- Rear wall of a bag former's mouth: catches a falling dose of grain, nuts or small parts and leads it into the funnel below.
- Positions are from the axis of the former's upright tube, which is below the funnel; heights are from the piece's lower edge.
- Funnel below, 1.2 sheet: outside 178 wide, 100 behind the axis, back corners radius 62.
- Front half of the mouth: joins at both sides on a seam from 89 out and 33 behind at the bottom to 122 out and 60 behind at 79 up, where its rim ends.
- Dosing spout: 120 wide, 65 deep, lower end 133 up, rear face 142 behind the axis, or up to 147 when the former is set forward on its mount. It must drop everything inside the wall without touching it.
- No film runs over the middle of the back.
- Washed often; food contact.
- 500 a year.

The wall has to get from 100 behind the axis to beyond the spout's rear face at up to 147, below a spout that ends 133 up. It leans out 50 in 108, about 25° from plumb, and its rim reaches about 107 at the back. There the inner face is about 148 behind the axis, so the spout hangs above the rim and drops inside it. The back corners, the flattest part, stay within 30° of plumb, so dry food keeps sliding.

From the seam the rim starts level at 79, to meet the front half, then curves up to the back.

The material is 1.2 stainless 304, matching the funnel edge for a butt weld that can be ground flush inside. The corners are cones, opening from radius 62 toward 75, so the laser-cut blank is stepped on the brake along fanned lines. Being an open half, it leaves the punch free.

The part in CadQuery (millimetres):

```python
"""Shoulder back."""

import cadquery as cq

SKIN = 1.2
UPPER = (178, 40, 100, 68, 62)  # at the lower edge, to match the funnel
MOUTH = (268, 43, 150, 108, 75)  # at the top of the back wall, before the rim is cut
SHOULDER_HEIGHT = 108
WING_TIP = (119, 79)


def section(size, z):
    width, front, back, front_radius, back_radius = size
    side = width / 2
    return (
        cq.Workplane("XY", origin=(0, 0, z))
        .moveTo(front_radius - side, -front)
        .lineTo(side - front_radius, -front)
        .tangentArcPoint((side, front_radius - front), relative=False)
        .lineTo(side, back - back_radius)
        .tangentArcPoint((side - back_radius, back), relative=False)
        .lineTo(back_radius - side, back)
        .tangentArcPoint((-side, back - back_radius), relative=False)
        .lineTo(-side, front_radius - front)
        .tangentArcPoint((front_radius - side, -front), relative=False)
        .close()
        .val()
    )


def cone(lower, upper, height):
    """Flats and cone corners between two sections."""
    # Cone corners are formed in small steps along fanned lines and drawn smooth
    return cq.Workplane(obj=cq.Solid.makeLoft([section(lower, 0), section(upper, height)], True))


def wall(body):
    """A body's faces without its ends and cuts."""

    def is_wall(face):
        normal = face.normalAt()
        return face.BoundingBox().zmin < 0.01 and normal.z > -0.9 and normal.y > -0.5

    return cq.Shell.makeShell(body.faces().filter(is_wall).vals())


def shoulder_back():
    """The back wall leads the dose into the funnel; seams run up the middle of the side flats."""
    tip_z, back_y, above = WING_TIP[1], MOUTH[2] + SKIN, SHOULDER_HEIGHT + SKIN
    side_y = MOUTH[2] - MOUTH[4]
    low, high = (
        (back - back_radius - front + front_radius) / 2
        for _, front, back, front_radius, back_radius in (UPPER, MOUTH)
    )
    lean = (high - low) / SHOULDER_HEIGHT

    # One side of the waste above the rim and in front of the seams
    waste = (
        cq.Workplane("YZ")
        .moveTo(side_y, tip_z)
        .bezier([((side_y + back_y) / 2, tip_z), (back_y, SHOULDER_HEIGHT)], includeCurrent=True)
        .lineTo(back_y, above)
        .lineTo(-back_y, above)
        .lineTo(-back_y, -SKIN)
        .lineTo(low - lean * SKIN, -SKIN)
        .lineTo(low + lean * tip_z, tip_z)
        .close()
        .extrude(MOUTH[0])
    )
    return (
        cone(UPPER, MOUTH, SHOULDER_HEIGHT)
        .cut(waste, clean=False)
        .cut(waste.mirror("YZ"), clean=False)
    )


shell = wall(shoulder_back())
thickness = -SKIN

skin = cq.Face.thicken(shell, thickness)
formed = cq.Solid.makeSolid(skin.Shells()[0])

result = cq.Workplane(obj=formed)
```
